A hand pump's handle turns on this pin.
- Two cast iron ears, 48.5 mm over their outer faces and 26 mm apart, with 12 mm holes in line.
- Between them the handle's iron hub, 24 mm wide, also with a 12 mm hole.
- Held by a plain square nut, 3/8-16 UNC, 8.3 mm high. Tightening it must not bend or crack the ears, or pinch the handle.
- Load from the hub: 500 N down on every stroke, 640 N up now and then.
- The handle swings through about 70° and back, many thousand times, with a little oil at best.
- Fitted and removed on site with ordinary spanners, outdoors.
- 4,000 a year.

An ordinary bolt would draw the ears together and let the hub run on its thread. So I make a shoulder bolt: a plain shank of 11.85 mm carries both ears and the hub, and the nut tightens on the shank's end.

The shank is 48.5 mm long, the same as the ears are wide. Its tolerance has to lie on the long side, or the nut would reach the iron first.

Strength is no issue, at 640 / (2 x 110) = 3 MPa in shear. The diameter serves wear: 500 N over 11.85 x 24 mm is under 2 MPa.

It is turned from 14 mm square bar in C45 steel, then blackened. The bar gives the square head without milling. A 2 mm relief behind the thread lets the nut run right up to the shoulder, with about 6 mm of thread engaged. The end is chamfered to start the nut.

The model, in OpenSCAD:

```openscad
// Pivot bolt.

$fn = 96;

INCH = 25.4;
UNC_3_8 = [3 / 8 * INCH, INCH / 16];  // size, pitch
PIVOT_HOLE = 12;
EAR_SPAN = 48.5;
// thread, length, flats, height, hole, shank
PIVOT_BOLT = [UNC_3_8, 58, 14, 6.5, PIVOT_HOLE, EAR_SPAN];
BOLT_PLAY = 0.15;
BOLT_RELIEF = 2;
BOLT_CHAMFER = 1;
eps = 0.01;

// The outline revolved about z.
module turned(corners) {
    rotate_extrude() polygon(corners);
}

// A square head with chamfered corners.
module head_blank(flats, height) {
    intersection() {
        linear_extrude(height) square(flats, center = true);
        turned([
            [0, 0],
            [flats, 0],
            [flats, height - flats / 4],
            [0.48 * flats, height],
            [0, height]
        ]);
    }
}

module make_shoulder_bolt(bolt) {
    size = bolt[0][0];
    pitch = bolt[0][1];
    length = bolt[1];
    flats = bolt[2];
    height = bolt[3];
    hole = bolt[4];
    shank = bolt[5];

    shank_r = (hole - BOLT_PLAY) / 2;
    neck_r = size / 2 - 0.65 * pitch;

    union() {
        head_blank(flats, height);
        turned([
            [0, eps],
            [shank_r, eps],
            [shank_r, -shank],
            [neck_r, -shank],
            [neck_r, -shank - BOLT_RELIEF],
            [size / 2, -shank - BOLT_RELIEF],
            [size / 2, BOLT_CHAMFER - length],
            [size / 2 - BOLT_CHAMFER, -length],
            [0, -length]
        ]);
    }
}

make_shoulder_bolt(PIVOT_BOLT);
```
